Two blocks, 152.5 x 95 mm and at most 22 N together with full vials, stand on this plate in a laboratory heater (3,000 a year) and reach 120 °C. From the top's middle (x rearward, y left), the liner is 155.5 x 98 mm inside and 96 between side ribs; its underside, 1 mm below the top, squeezes a 2 mm silicone frame to 1.6 mm and has M3 holes at (0 and ±52, ±57.5) and 7 mm legs at (±68, ±57.5). At most 8 mm below go a 250 W mains foil, 150 x 94 mm with holes at (0 and ±55, ±26), a 3 x 80 mm sensor from the rear at y 0 and a 20 x 7 x 3 mm, 150 °C limiter from the front at y -14, keeping the bare plate below 170 °C; spills must stay inside the frame; an M4 earth lug sits at (77.5, -57.5).

Heat has to pass from a flat foil into flat block bases, so I mill the plate from aluminium 6061-T6, which conducts well, with both faces flat.

The 152 x 96 mm platform stands 2.6 mm above its ledge: 1 mm up from the liner's underside plus 1.6 mm of squeezed seal. The ribs are also 96 mm apart, so a 1.5 mm chamfer starts below the liner and keeps them off the platform's sides.

The ledge, 164 x 124 mm outside, takes the liner's six M3 threads beyond the seal. Its 9 mm notches clear the legs by 1 mm. The foil's six M3 holes are blind and leave 2 mm of metal, so no spill gets through them.

Empty, the plate stores 0.30 kJ/K and rises 250 / 300 = 0.8 K/s, which uses up the limiter's 20 K margin in 24 s. A groove 3.3 mm deep therefore sets the limiter into the metal; the sensor gets another. The earth point stays bare, because an anodised layer would insulate it.

The model, in build123d:

```python
"""Heating plate. x and y run from the middle of its top; z counts up from the bench, 18 mm below that top."""

import math
from build123d import *

FIX_Y = 57.5
FIX_XS = (-52, 0, 52)
LEG_X = 68
FIXINGS = [(x, s * FIX_Y) for s in (1, -1) for x in FIX_XS]
LEGS = [(x, s * FIX_Y) for x in (-LEG_X, LEG_X) for s in (1, -1)]
PLATFORM, PLATFORM_R, PLATFORM_EDGE, PLATE_TOP = (152, 96), 2, 1.5, 18
PLATE, PLATE_R, PLATE_Z, LEDGE_Z, NOTCH_W = (164, 124), 3, 11, 15.4, 9
PLATE_EARTH, CLAMP_PITCH, CLAMP_THREAD, CLAMP_DRILL = (77.5, -FIX_Y), (55, 52), 4.2, 5
CLAMP_HOLES = [(i * CLAMP_PITCH[0], s * CLAMP_PITCH[1] / 2) for i in (-1, 0, 1) for s in (1, -1)]
GROOVE_DEPTH, GROOVE_PLAY, SENSOR_D, SENSOR_L, LIMITER, LIMITER_Y = 3.3, 0.4, 3, 80, (20, 7, 3), -14
UP = (Align.CENTER, Align.CENTER, Align.MIN)

with BuildPart() as plate:
    with BuildSketch(Plane.XY.offset(PLATE_Z)):
        RectangleRounded(*PLATE, PLATE_R)
        with Locations([(x, y + math.copysign(5, y)) for x, y in LEGS]):
            SlotCenterToCenter(10, NOTCH_W, rotation=90, mode=Mode.SUBTRACT)
    extrude(amount=LEDGE_Z - PLATE_Z)
    with BuildSketch(Plane.XY.offset(LEDGE_Z)):
        RectangleRounded(*PLATFORM, PLATFORM_R)
    extrude(amount=PLATE_TOP - LEDGE_Z)
    chamfer(plate.edges().group_by(Axis.Z)[-1], PLATFORM_EDGE)
    # Grooves for the sensor, from the back, and for the limiter, from the front
    with BuildSketch(Plane.XY.offset(PLATE_Z)):
        with Locations((PLATE[0] / 2, 0)):
            SlotCenterToCenter(2 * SENSOR_L, SENSOR_D + GROOVE_PLAY)
        with Locations((-PLATE[0] / 2, LIMITER_Y)):
            SlotCenterToCenter(2 * LIMITER[0], LIMITER[1] + GROOVE_PLAY)
    extrude(amount=GROOVE_DEPTH, mode=Mode.SUBTRACT)
    with Locations([(x, y, LEDGE_Z) for x, y in FIXINGS]):
        Hole(1.5, LEDGE_Z - PLATE_Z)  # M3
    with Locations((*PLATE_EARTH, LEDGE_Z)):
        Hole(2, LEDGE_Z - PLATE_Z)  # M4
    with Locations([(x, y, PLATE_Z) for x, y in CLAMP_HOLES]):
        Cylinder(1.5, CLAMP_THREAD, align=UP, mode=Mode.SUBTRACT)  # M3
        Cylinder(1.25, CLAMP_DRILL, align=UP, mode=Mode.SUBTRACT)

result = plate.part
```
